- Closes the open underside of a pool cleaner's ASA water manifold, for good.
- Datum: throat axis and joint plane; distances rearward.
- Sizes over the manifold's walls: ring duct, radii 28.5 to 41.5. Two jet lobes, 13 wide, reach in to 14 from the axis, left and right.
- A neck 19 wide leads to a chamber of radius 13 at 68, squared off 24 wide to 85.8.
- Walls are 2.2 thick. Two inner webs, 1.8 thick, lie on the centreline from 44.5 to 61.5 and 74.5 to 80.
- Around it, except at the rear end, runs a 1.8 flange, with ears for two ST3.5 screws at 46, ±23, which also hold the manifold up.
- The throat between the lobes stays open for debris.
- Room below the joint: 2.7.
- Water at 2.6 bar; 100,000 a year.

Water at 2.6 bar acts on roughly 2,850 mm², about 740 N, so two screws alone would let the long edge leak. I weld the lid by ultrasound all round and to both webs. That asks for the manifold's own material, ASA, and a flat moulding.

The plate is 2.2 mm thick and leaves 0.5 mm below it. The widest span without a web is 21.6 mm. As a clamped strip it sees 0.26 × 21.6² / (2 × 2.2²) = 12.5 MPa.

Ridges 0.8 mm wide and 0.3 mm high follow the middle of each wall and web, and melt first. A tongue 1 mm high stands in the ducts with 0.15 mm to the walls. It sets the lid in place, and the gap takes the melt. The outline follows the flange and ears, so the two screws clamp the lid as well.

The model, in build123d:

```python
"""Manifold lid, drawn where it stands in the cleaner: X is forward, Z up, the throat's axis at x = -28 and the joint plane at z = 32."""

from functools import cache
from math import hypot, radians, tan
from build123d import *

ADD = Mode.ADD
CUT = Mode.SUBTRACT
DRAFT, BORE_DRAFT = 1.0, 0.6
FILLET = 1.2
CLEAR = 3.9
TUBE_X = -28
MAST_X = -96
THROAT = 57
MANIFOLD_Z, DUCT_H, TOWER_Z, TOWER_R, LID_T, RING_R, DUCT_WALL = 32, 14, 57, 13, 2.2, 41.5, 2.2
MANIFOLD_SCREWS = [(-74, 23), (-74, -23)]
WELD_FLANGE, DIRECTOR_W, DIRECTOR_H, TONGUE_H, SPLITTER = 1.8, 0.8, 0.3, 1, 1.8
VENTURI_Y = 20.5
BALL_X = -119


def lean(height, angle=DRAFT):
    """What a drafted face moves over a height."""
    return abs(height) * tan(radians(angle))


def sketch(points, plane=Plane.XY):
    """A closed outline on a plane; a third number rounds that corner."""
    corners = [plane.from_local_coords((p[0], p[1])) for p in points]
    face = Face(Wire.make_polygon(corners))
    for p, corner in zip(points, corners):
        if len(p) > 2 and p[2] > 0:
            face = face.fillet_2d(p[2], [min(face.vertices(), key=lambda v: (Vector(v) - corner).length)])
    return face


def box(x0, x1, y0, y1):
    """The corners of a rectangle, anticlockwise."""
    (x0, x1), (y0, y1) = sorted((x0, x1)), sorted((y0, y1))
    return [(x0, y0), (x1, y0), (x1, y1), (x0, y1)]


def sides(points):
    """Outward normal and distance from the origin of each side of an anticlockwise outline."""
    out = []
    for a, b in zip(points, [*points[1:], points[0]]):
        run = hypot(b[0] - a[0], b[1] - a[1])
        nx, ny = (b[1] - a[1]) / run, (a[0] - b[0]) / run
        out.append((nx, ny, nx * a[0] + ny * a[1]))
    return out


def grown(points, by, corner=0):
    """The outline with its sides moved out, by one size or by one for each side."""
    lines = [(nx, ny, d + (by[k] if isinstance(by, list) else by)) for k, (nx, ny, d) in enumerate(sides(points))]
    return [((d * v - e * y) / (x * v - y * u), (x * e - u * d) / (x * v - y * u), corner) for (x, y, d), (u, v, e) in zip([lines[-1], *lines], lines)]


def drafted(points, z0, z1, grow=0, corner=0, angle=DRAFT, plane=Plane.XY):
    """The two ends of a prism that narrows from z0 to z1 (widens, with a negative angle)."""
    less = lean(z1 - z0, angle)
    return [sketch(grown(points, grow - k, corner and corner - k), plane.offset(z)) for z, k in ((z0, 0), (z1, less))]


def pegs(places, d, z0, z1, angle=BORE_DRAFT, mode=ADD, plane=Plane.XY):
    """Bosses or cored holes of diameter d at z0 that narrow toward z1 (widen, with a negative angle)."""
    radii = [d / 2, d / 2 - lean(z1 - z0, angle)][::1 if z1 > z0 else -1]
    with Locations(*[plane.location * Pos(x, y, (z0 + z1) / 2) for x, y in places]):
        if angle:
            Cone(*radii, abs(z1 - z0), mode=mode)
        else:
            Cylinder(d / 2, abs(z1 - z0), mode=mode)


def holes(places, d, z0, z1, plane=Plane.XY):
    """Straight holes."""
    pegs(places, d, z0, z1, 0, CUT, plane)


def at_height(edges, z):
    """Those edges that lie level at z."""
    return ShapeList(edge for edge in edges if all(abs((edge @ t).Z - z) < 0.01 for t in (0, 0.5, 1)))


LOBES = [box(TUBE_X - 6.5, TUBE_X + 6.5, side * (VENTURI_Y - 6.5), side * (THROAT / 2 + 6)) for side in (-1, 1)]
NECK = box(MAST_X, TUBE_X - RING_R + 6, -9.5, 9.5)
THRUST_SEAL = -BALL_X - 5.2


def manifold_body(wall=0.0, angle=DRAFT, up_to=TOWER_Z):
    """Ring duct, jet lobes, neck and tower as a solid, or with a wall the water in them."""
    top, tower = (min(z - wall, up_to) for z in (MANIFOLD_Z + DUCT_H, TOWER_Z))
    with BuildPart() as part:
        pegs([(TUBE_X, 0)], 2 * (RING_R - wall), MANIFOLD_Z, top, angle)
        if not wall:
            fillet(at_height(part.edges(), top), FILLET + DUCT_WALL)
        pegs([(TUBE_X, 0)], THROAT + 2 * wall, MANIFOLD_Z, top, -angle, CUT)
        for lobe in LOBES:
            loft(drafted(lobe, MANIFOLD_Z, top, -wall, 6 - wall, angle), ruled=True)
        loft(drafted(NECK, MANIFOLD_Z, top, -wall, angle=angle), ruled=True)
        pegs([(MAST_X, 0)], 2 * (TOWER_R - wall), MANIFOLD_Z, tower, angle)
        loft(drafted(box(-THRUST_SEAL, MAST_X, -12, 12), MANIFOLD_Z, tower, -wall, 2.7 - wall, angle), ruled=True)
    return part.part


def manifold_plan(wall=0.0):
    """The manifold's underside; with a wall, the water's."""
    return manifold_body(wall).faces().sort_by(Axis.Z)[0]


def manifold_flange(rear=-THRUST_SEAL):
    """The weld's flange and the two screw ears, in plan."""
    x, y = MANIFOLD_SCREWS[0]
    with BuildSketch() as plan:
        with Locations((TUBE_X, 0)):
            Circle(RING_R + WELD_FLANGE)
        with Locations((MAST_X, 0)):
            Circle(TOWER_R + WELD_FLANGE)
        with Locations((x, 0)):
            SlotCenterToCenter(2 * y, 12, rotation=90)
        add(sketch(box(x, TUBE_X - 30, -y - 6, y + 6)))
        add(sketch(box(rear, x, -12 - WELD_FLANGE, 12 + WELD_FLANGE)))
        with Locations((TUBE_X, 0)):
            Circle(RING_R - 1, mode=CUT)
    return Pos(0, 0, MANIFOLD_Z) * plan.sketch


SPLITTERS = [(MAST_X + 6.5, TUBE_X - RING_R - 3), (MAST_X - 12, MAST_X - 6.5)]  # two webs tie the lid to the roof, ahead of the inlet and behind it


@cache
def make_manifold_lid():
    """Welded by ultrasound, and clamped by the manifold's two screws."""
    top = Plane.XY.offset(MANIFOLD_Z)
    webs = [box(*span, -SPLITTER / 2, SPLITTER / 2) for span in SPLITTERS]
    with BuildPart() as part:
        extrude([manifold_plan(), *manifold_flange().faces()], LID_T, dir=(0, 0, -1))
        # The tongue stands in the duct and sets the lid; the gap beside it takes the melt
        extrude(manifold_plan(DUCT_WALL + 0.15), TONGUE_H, dir=(0, 0, 1))
        extrude([sketch(grown(web, 0.15), top) for web in webs], TONGUE_H, dir=(0, 0, 1), mode=CUT)
        # Energy directors, ridges of 90 degrees under the walls and the webs, as moulded: they melt away in the weld
        crest = MANIFOLD_Z + DIRECTOR_H
        add(manifold_body((DUCT_WALL - DIRECTOR_W) / 2, 45, crest) - manifold_body((DUCT_WALL + DIRECTOR_W) / 2, -45, crest))
        for web in webs:
            loft(drafted(web, MANIFOLD_Z, crest, (DIRECTOR_W - SPLITTER) / 2, angle=45), ruled=True)
        holes(MANIFOLD_SCREWS, CLEAR, MANIFOLD_Z - LID_T, MANIFOLD_Z)
    return part.part


result = make_manifold_lid()
```
